This pulley drives the reducer that bends a robot's wrist. The datum is the shoulder on the reducer's input shaft.

- Shaft: 20 mm diameter, 7 mm long from the shoulder. A key of 2 × 2 × 6 mm lies midway and stands 0.8 mm above the shaft.
- Belt: HTD 5M, 6 mm wide, its middle 3.5 mm from the shoulder. It comes from a flanged motor pulley with 20 teeth and must be slowed by 1.2.
- The belt is endless and is slipped on last, from the shaft's free end.
- Room: a round recess of 46 mm diameter, whose floor is 9.2 mm from the shoulder.
- Torque up to 0.9 N m, reversing; speed up to 4,700 rpm.
- It must not work loose along the shaft.
- Closed, dry housing; 450 a year.

A ratio of 1.2 from 20 teeth gives 24 teeth, and so a tip diameter of 37.1 mm. With the belt's back it stays about 3 mm inside the recess wall. I turn it from 6061 bar and mill the grooves; the belt pulls with only 0.9 / 0.0191 = 47 N.

The motor pulley's flanges already guide the belt, so this one has none and the belt slips on from the end. It is 7 mm wide, half a millimetre more than the belt on each side, and ends 2.2 mm short of the recess floor.

A keyway 2 mm wide and 1 mm deep takes the torque. At a radius of 10 mm the key carries 90 N. Its straight flank is 4 mm long, but the set screw's hole, 3 mm across, cuts 2.24 mm out of each side of the keyway. That leaves 0.8 × 1.76 mm: 64 N/mm², which the aluminium bears, as in temper T6 it yields at about 240 N/mm². An M3 thread comes in radially through a groove and ends over the key. A set screw 3 mm long, put in with thread locker, bears on the key's back and stays 2.5 mm below the groove's root, clear of the belt.

The model, in FreeCAD:

```python
"""Bend pulley, with z = 0 in the middle of the belt; the shaft's shoulder is at z = -3.5."""

import math
import FreeCAD as App
import Part
from FreeCAD import Vector

ORIGIN = Vector(0, 0, 0)
FRONT = Vector(1, 0, 0)
UP = Vector(0, 0, 1)
KEY_WIDTH, KEY_WAY = 2, 1  # DIN 6885 A, square, with its depth in the hub; a set screw bears on its back
SET_SCREW = 3
BELT_WIDTH, TEETH = 6, 24  # HTD 5M
BELT_PITCH = 5
PITCH_LINE = 0.57
GROOVE_ROOT, GROOVE_DEEP, GROOVE_FLARE, GROOVE_TIP = 1.6, 2.2, 6, 0.5  # the HTD 5M groove: the radius of its root, its depth, the lean of its flanks and the radius of their tips
BEND_SEAT = 20
EDGE = 0.3


def polar(radius, angle, centre=ORIGIN):
    return centre + Vector(radius * math.cos(math.radians(angle)), radius * math.sin(math.radians(angle)), 0)


def across_x(point):
    return Vector(point.x, -point.y, point.z)


half = BELT_WIDTH / 2 + 0.5
tip = round(TEETH * BELT_PITCH / math.tau - PITCH_LINE, 2)
bore = BEND_SEAT / 2
step = 360 / TEETH

# One side of a groove on the x axis: its root, the two ends of its flank, its rounded tip, and where that meets the rim
root = Vector(tip - GROOVE_DEEP + GROOVE_ROOT, 0, 0)
across = GROOVE_ROOT + GROOVE_TIP - polar(root.x, GROOVE_FLARE).y
bearing = GROOVE_FLARE + math.degrees(math.asin(across / (tip - GROOVE_TIP)))
centre = polar(tip - GROOVE_TIP, bearing)
low = polar(GROOVE_ROOT, GROOVE_FLARE + 90, root)
high = polar(GROOVE_TIP, GROOVE_FLARE - 90, centre)
middle = polar(GROOVE_TIP, (GROOVE_FLARE - 90 + bearing) / 2, centre)
rim = polar(tip, bearing)

# A whole groove and the land that follows it
tooth = [
    Part.Arc(across_x(rim), across_x(middle), across_x(high)).toShape(),
    Part.LineSegment(across_x(high), across_x(low)).toShape(),
    Part.Arc(across_x(low), Vector(root.x - GROOVE_ROOT, 0, 0), low).toShape(),
    Part.LineSegment(low, high).toShape(),
    Part.Arc(high, middle, rim).toShape(),
    Part.Arc(rim, polar(tip, step / 2), polar(tip, step - bearing)).toShape(),
]
outline = Part.Wire([edge.rotated(ORIGIN, UP, k * step) for k in range(TEETH) for edge in tooth])
outline.translate(Vector(0, 0, -half - 1))
toothed = Part.Face(outline).extrude(Vector(0, 0, 2 * half + 2))

# The turned ring: its outer cones chamfer the teeth, and its bore is chamfered at both ends
section = [
    (bore + EDGE, -half),
    (tip - EDGE, -half),
    (tip - EDGE + half, 0),
    (tip - EDGE, half),
    (bore + EDGE, half),
    (bore, half - EDGE),
    (bore, EDGE - half),
    (bore + EDGE, -half),
]
ring = Part.Face(Part.makePolygon([Vector(r, 0, z) for r, z in section])).revolve(ORIGIN, UP, 360)
pulley = toothed.common(ring)

# The way for the key, right through the hub
keyway = Part.makeBox(bore + KEY_WAY, KEY_WIDTH, 100, Vector(0, -KEY_WIDTH / 2, -50))
pulley = pulley.cut(keyway)

# set screw
pulley = pulley.cut(Part.makeCylinder(SET_SCREW / 2, tip + 0.5, ORIGIN, FRONT))

result = pulley
Part.show(result)
```
